Needed 2,000 times a year, this piston drives a clamp's rod up and down a honed 32 mm bore at up to 7 bar, turning 90° with it and taking 680 N sideways from the clamp's arm. Zero is the lower face of the rod's M25x1 flange, which is 6 mm high; above it come a loose 23.5 mm ring up to 14.4 mm, a shoulder at 14.6 mm of 19.4 mm diameter, and a 17.42 mm shank with an O-ring from 16 to 18.1 mm. With the rod down, a 30 mm recess surrounds the piston up to 7 mm and the full bore starts at 8.5 mm; after 28.8 mm of travel it must stop on a flat head at 48.8 mm, without closing a 3 mm air hole centred 13 mm off the axis or pressing on the bushing hole, which is 21.2 mm wide.

The piston is a light, round part with coaxial seats, so it is turned from 6061-T6 bar.

- **Hub:** 29 mm across, it enters the recess with 0.5 mm all round. The M25x1 thread inside pulls the piston down on the rod's shoulder.
- **Inside:** a 24 mm bore leaves the loose ring 0.25 mm of radial room. A 17.5 mm seat centres the piston on the shank and covers its O-ring.
- **Guiding:** the metal is 31.6 mm across and stays off the bore. A groove for a 4 mm acetal ring takes the side load, at 680 / (4 × 31.9) = 5.3 MPa.
- **Sealing:** a 26.8 mm groove squeezes a 3 mm O-ring by 13%. An O-ring bears both sliding and turning.
- **Stop:** a 23 mm boss, 0.5 mm high, meets the head outside the bushing hole and leaves the air hole open.

Two 2.5 mm holes in the crown take a pin driver.

The model, in CadQuery:

```python
"""Piston."""

import cadquery as cq

EDGE = 0.3  # broken edges
LEAD_IN = 1.0  # length of the lead-ins that seals pass
LEAD_RISE = 0.5  # their height, about 27 degrees
FINE_PITCH = 1.0  # the rod's thread
BORE = 32.0  # honed
SEAM_CHAMFER = 0.15
PISTON_GROOVE_D = 26.8
PISTON_GROOVE_W = 3.9
HUB_D = 29.0
HUB_L = 7.5
PISTON_D = 31.6
PISTON_L = 20.0
STOP_D = 23.0  # boss that meets the head and keeps the air passage open
STOP_H = 0.5
PISTON_GROOVE_Z = 14.3
PISTON_SEAT_D = 17.5  # centres the piston on the rod
PISTON_THREAD_L = 6.5
PISTON_RELIEF_D = 25.4
PISTON_RELIEF_W = 1.5
PIN_HOLE_D = 2.5  # two in the crown, for a tubular pin driver
PIN_HOLE_R = 11.0
PIN_HOLE_DEPTH = 2.5
WEAR_Z = 8.9
WEAR_ID = 29.0
WEAR_W = 4.0
WEAR_SIDE_PLAY = 0.2
HEEL_H = 1.0  # the rod's heel, below its flange; CAGE_Z and SHOULDER_Z count from the heel's foot
ROD_THREAD_D = 25.0  # M25x1
ROD_THREAD_L = 6.0
CAGE_L = 8.6
CAGE_Z = HEEL_H + ROD_THREAD_L
SHOULDER_Z = CAGE_Z + CAGE_L
PISTON_CORE_D = ROD_THREAD_D - FINE_PITCH
PISTON_CORE_DEPTH = SHOULDER_Z - HEEL_H


def turned(outline):
    """A turned shape about Z, from its corners as (diameter, z)."""
    return (
        cq.Workplane("XZ")
        .polyline([(d / 2, z) for d, z in outline])
        .close()
        .revolve(360, (0, 0, 0), (0, 1, 0))
    )


def groove(inner, outer, z, width):
    """The ring that cuts a square groove that starts at z."""
    return turned([(inner, z), (outer, z), (outer, z + width), (inner, z + width)])


crown = PISTON_L - STOP_H
piston = turned([
    (0, 0), (HUB_D - 2 * EDGE, 0), (HUB_D, EDGE), (HUB_D, HUB_L),
    (PISTON_D - 2 * EDGE, HUB_L), (PISTON_D, HUB_L + EDGE), (PISTON_D, crown - EDGE), (PISTON_D - 2 * EDGE, crown),
    (STOP_D + 2 * STOP_H, crown), (STOP_D, PISTON_L), (0, PISTON_L)])

# Thread, room for the ball ring, and the seat on the rod
piston = piston.cut(turned([
    (0, 0), (ROD_THREAD_D + 2 * EDGE, 0), (ROD_THREAD_D, EDGE), (ROD_THREAD_D, PISTON_THREAD_L),
    (PISTON_CORE_D, PISTON_THREAD_L), (PISTON_CORE_D, PISTON_CORE_DEPTH),
    (PISTON_SEAT_D + 2 * LEAD_RISE, PISTON_CORE_DEPTH), (PISTON_SEAT_D, PISTON_CORE_DEPTH + LEAD_IN),
    (PISTON_SEAT_D, PISTON_L - SEAM_CHAMFER), (PISTON_SEAT_D + 2 * SEAM_CHAMFER, PISTON_L), (0, PISTON_L)]))

piston = (
    piston
    .cut(groove(PISTON_SEAT_D, PISTON_RELIEF_D, PISTON_THREAD_L, PISTON_RELIEF_W))
    .cut(groove(WEAR_ID, BORE, WEAR_Z, WEAR_W + WEAR_SIDE_PLAY))
    .cut(groove(PISTON_GROOVE_D, BORE, PISTON_GROOVE_Z, PISTON_GROOVE_W))
)

pin_holes = (
    cq.Workplane("XY", origin=(0, 0, PISTON_L))
    .pushPoints([(PIN_HOLE_R, 0), (-PIN_HOLE_R, 0)])
    .circle(PIN_HOLE_D / 2)
    .extrude(-PIN_HOLE_DEPTH)
)

result = piston.cut(pin_holes)
```
